A foam-cored deck hangs under four structural arms by M5 screws, and at each of these twelve points one of these pieces must keep the screw from crushing the foam. The space between the deck's two 0.3 mm faces is 10.4 mm, of which the foam fills 10.2 mm. The arm above is 10 mm wide. A hard landing pulls up to 0.7 kN through one point, and the foam around it may see 1 MPa in shear. One vehicle a year takes all twelve.

Foam shear sets the diameter. The load leaves through the insert's side, so at 1 MPa it needs 700 / (3.14 x 10.2 x 1) = 22 mm. I choose 30 mm, which brings the stress to 0.73 MPa and leaves something for sideways pull. It also gives the 10 mm arm a seat that is wider than itself.

The length is 10.4 mm, the full space between the faces. The screw then clamps face, insert and face as one solid stack.

The hole is a plain 5.5 mm, since the M5 screw only passes through. A ring this simple is drilled and parted off from bright 6061 bar, then tumbled to take off the burrs. It stays unpainted, which suits the adhesive that holds it in the foam.

The model, in CadQuery:

```python
"""Arm insert."""

import cadquery as cq

PANEL, SKIN = 11, 0.3
CORE = PANEL - 2 * SKIN
ARM_INSERT_D = 30
CLEAR = {3: 3.4, 4: 4.5, 5: 5.5, 6: 6.6, 8: 8.4, 10: 10.5}

d = ARM_INSERT_D
inside = CLEAR[5]

result = cq.Workplane("XY").circle(d / 2).circle(inside / 2).extrude(CORE)
```
